A spraying drone needs a vessel for 20 L of pesticide or liquid fertiliser, weighed by three load cells that carry it at z 613 mm, at x/y 0/−176 and ±110/21 (x right as seen from the front, y aft, z up from the floor). Below them the frame leaves x ±155 and y −165 to 10, but a flow meter on it reaches forward to y 5 at x ±74, z 484 to 528, and two screw ends to y 4 at x ±20, z 548; a battery rail behind it, x ±30 and from y 32 aft, ends at z 610; above them the battery begins at y 47, and the filler cap's top must stay under z 820. A threaded filler ring of 105 mm belongs at x 110, y −75, z 750, leaning 7° to the right; a welded outlet fitting takes a 30 mm spout ending at x 0, y −75, z 305; two pumps hang from M5 nuts at z 328, x/y 95/−41 and −95/−109; and a level sensor needs a 12 mm hole in the rear at z 385. It is filled many times a day, lands hard at times, and sells 20,000 a year.

The room is narrow below and free above, so the tank is a wide head on a slim body. The shoulder between them rests on the load cells. Head and body together hold about 23 L inside, a little more than the 20 L filled.

Blow-moulded HDPE makes this in one piece, with no joint round the body, and it takes knocks and farm chemicals. The wall is 2.5 mm. Body and frame stay apart, about 10 mm in front, 14 mm behind (9 mm at the flow meter, 8 mm at two screw ends) and 5 mm at the sides, because any touch would falsify the weight. The head's rear wall stands at y 42, 5 mm from the battery's guide. At y 45 it would hold about 0.1 L more but pass the guide by only 2 mm, which the tolerance of a blown wall and its bulge when full can use up. A level shoulder would clear the top of the battery's rail by only 3 mm, and it sinks a little on the load cells when the tank is full. Its underside therefore has a step there, 80 mm wide and 3 mm high, from y 25 to the rear, which makes that gap 6 mm.

A flat rear wall would bulge, so two flutes 12 mm deep stiffen it; they face the direction in which the mould opens. The floor dips to the spout, so nearly all the liquid drains; the level floor round the dip stays wet and must be rinsed.

Blow moulding can't hold a good thread. The neck therefore ends as a plain stub, 12 mm high at its middle and about 6 to 18 mm round its leaning rim, onto which the threaded ring is welded. Holes for nuts, outlet and sensor are drilled afterwards.

The part in CadQuery (millimetres):

```python
"""Tank."""

from math import copysign
import cadquery as cq

CROSS = {"nose": (-327, 510), "tank": (-176, 548), "middle": (21, 548), "rear": (229, 548)}     # y, z
CROSS_UPRIGHT = (0, 45, 110)
TANK_WALL, TANK_SHOULDER, TANK_TOP, TANK_FLOOR, TANK_Y = 2.5, 613, 752, 328, -75
NECK_AT = (110, TANK_Y, 750)
NECK_TILT = 7
NECK_D = 105
NECK_STUB = 14
SPOUT_D = 30
SPOUT_Z = 305
LOAD_CELLS = [(0, CROSS["tank"][0]), (-CROSS_UPRIGHT[2], CROSS["middle"][0]), (CROSS_UPRIGHT[2], CROSS["middle"][0])]
PUMP_LUG = (95, 34)
TANK_BACK, FLUTE_X, FLUTE_DEEP = -4, 48, 12     # two flutes stiffen the flat rear wall
LEVEL_AT = (0, TANK_BACK, 385)
BOTH = (1, -1)


def paired(facets, axis=0):
    """Facets with their mirror images across that axis."""
    flip = lambda v: tuple(-c if k == axis else c for k, c in enumerate(v))
    return facets + [(flip(p), flip(n)) for p, n in facets if n[axis]]


def faceted(facets, r, wall=0):
    """The body behind facets (point, outward normal), all edges rounded to r; with wall, the room inside it."""
    core = cq.Workplane().box(1800, 1800, 1800)
    for point, normal in facets:
        way = cq.Vector(*normal).normalized()
        seat = cq.Plane(cq.Vector(*point) - way * r, normal=way)
        core = core.cut(cq.Workplane(seat).box(6000, 6000, 3000, centered=(True, True, False)))
    shells = core.solids().val().shell([], r - wall).Shells()
    return cq.Workplane(obj=cq.Solid.makeSolid(max(shells, key=lambda s: s.Area())))


def twins(shape):
    return [shape, shape.mirror("YZ")]


TANK_HEAD = paired([((198, 0, 0), (1, 0, 0)), ((0, 0, TANK_TOP), (0, 0, 1)), ((0, 0, TANK_SHOULDER), (0, 0, -1)), ((175, 0, TANK_TOP), (1, 0, 0.85)),
                    ((0, -200, 0), (0, -1, 0)), ((100, -200, 0), (0.35, -1, 0)), ((0, -200, 732), (0, -1, 1.2)), ((0, 42, 0), (0, 1, 0)),
                    ((165, 45, 0), (1, 1, 0)), ((0, 45, 732), (0, 1, 1))])
TANK_BODY = paired([((151, 0, 600), (1, 0, -0.04)), ((0, 0, 660), (0, 0, 1)), ((0, 0, TANK_FLOOR), (0, 0, -1)), ((0, -155, 0), (0, -1, 0)), ((0, TANK_BACK, 0), (0, 1, 0)),
                    ((0, -155, 410), (0, -1, -0.25)), ((108, -155, 0), (0.7, -1, 0)), ((0, TANK_BACK, 354), (0, 1, -0.6)), ((100, -155, 392), (0.35, -1, -0.5))])
TANK_BROW = paired([((0, -214, 0), (0, -1, 0)), ((0, -150, 0), (0, 1, 0)), ((76, -214, 0), (1, -1, 0)), ((0, -214, 708), (0, -0.8, 1)), ((0, -214, 642), (0, -0.6, -1))])
TANK_SUMP = paired([((0, 0, 315), (0, 0, -1)), ((0, 0, 362), (0, 0, 1)), ((36, 0, 315), (0.5, 0, -1)), ((90, 0, 0), (1, 0, 0)),
                    ((0, -104, 315), (0, -1, -0.6)), ((0, -46, 315), (0, 1, -0.6))])
TANK_GROOVE = paired([((0, -147, 0), (0, 1, 0)), ((0, -147, 408), (0, 1, 0.25)), ((0, -190, 0), (0, -1, 0)), ((14, -147, 0), (1, 0.3, 0)),
                      ((0, -132, 356), (0, 0.5, -1)), ((0, -147, 570), (0, 0.6, 1))])
TANK_WAIST = [((137, 0, 0), (-1, 0, 0)), ((190, 0, 0), (1, 0, 0)), ((137, 0, 402), (-0.8, 0, 1)), ((0, 0, 280), (0, 0, -1)), ((0, -220, 0), (0, -1, 0)), ((0, 60, 0), (0, 1, 0))]
TANK_FLUTE = [((0, TANK_BACK - FLUTE_DEEP, 0), (0, -1, 0)), ((0, 8, 0), (0, 1, 0)), ((0, TANK_BACK - FLUTE_DEEP, 585), (0, -0.8, 1)), ((0, TANK_BACK - FLUTE_DEEP, 378), (0, -0.8, -1)),
              *(((FLUTE_X + s * 7, TANK_BACK - FLUTE_DEEP, 0), (s, -0.4, 0)) for s in BOTH)]
# Under the shoulder, over the battery's rail
TANK_STEP = paired([((0, 0, TANK_SHOULDER + 3), (0, 0, 1)), ((0, 25, TANK_SHOULDER), (0, -1, 1)), ((0, 60, 0), (0, 1, 0)), ((0, 0, 600), (0, 0, -1)),
                    ((40, 0, TANK_SHOULDER + 3), (1, 0, 1))])


def blend(body, other, r, cut=False):
    """Joins or cuts, and rounds the seam."""
    whole = body.cut(other) if cut else body.union(other)
    old = cq.Compound.makeCompound(body.edges().vals() + other.edges().vals())
    seam = whole.edges().filter(lambda e: cq.Vertex.makeVertex(*e.positionAt(0.4).toTuple()).distance(old) > 1e-3)
    return cq.Workplane(obj=whole.val().fillet(r, seam.vals()))


def tank_skin(wall, neck=NECK_STUB):
    skin = blend(faceted(TANK_HEAD, 12, wall), faceted(TANK_BODY, 12, wall), 4 + wall)
    skin = blend(skin, faceted(TANK_BROW, 9, wall), 3 + wall)
    skin = blend(skin, faceted(TANK_SUMP, 9, wall), 4 + wall)
    for groove in (faceted(TANK_GROOVE, 4, -wall), *twins(faceted(TANK_FLUTE, 4, -wall)), *twins(faceted(TANK_WAIST, 4, -wall))):
        skin = blend(skin, groove, 4 - wall, cut=True)

    spout = cq.Workplane(origin=(0, TANK_Y, SPOUT_Z + wall)).circle(SPOUT_D / 2 - wall).extrude(325 - SPOUT_Z - wall)
    if wall:
        spout = spout.faces("<Z").edges().fillet(wall / 2)
    skin = blend(skin, spout, 1 + wall)

    seat = cq.Plane(cq.Location(cq.Vector(*NECK_AT), cq.Vector(0, 1, 0), NECK_TILT))
    stub = cq.Workplane(seat).workplane(offset=-30).circle(NECK_D / 2 - wall).extrude(30 + neck + wall)
    return blend(skin, stub, 3 + wall).cut(faceted(TANK_STEP, 4, -wall))


# Holes, each begun 1 outside its face
cell_nuts = cq.Workplane(origin=(0, 0, TANK_SHOULDER - 1)).pushPoints(LOAD_CELLS).circle(8 / 2).extrude(6 + 1)
pump_nuts = (
    cq.Workplane(origin=(0, TANK_Y, TANK_FLOOR - 1))
    .pushPoints([(s * PUMP_LUG[0], s * PUMP_LUG[1]) for s in BOTH])
    .circle(8 / 2)
    .extrude(6 + 1)
)
outlet = cq.Workplane(origin=(0, TANK_Y, SPOUT_Z - 1)).circle(21 / 2).extrude(10 + 1)
level = cq.Workplane("XZ", origin=(LEVEL_AT[0], LEVEL_AT[1] + 1, LEVEL_AT[2])).circle(12 / 2).extrude(7 + 1)

tank = tank_skin(0).cut(tank_skin(TANK_WALL))
for bore in (cell_nuts, pump_nuts, outlet, level):
    tank = tank.cut(bore)

result = tank
```
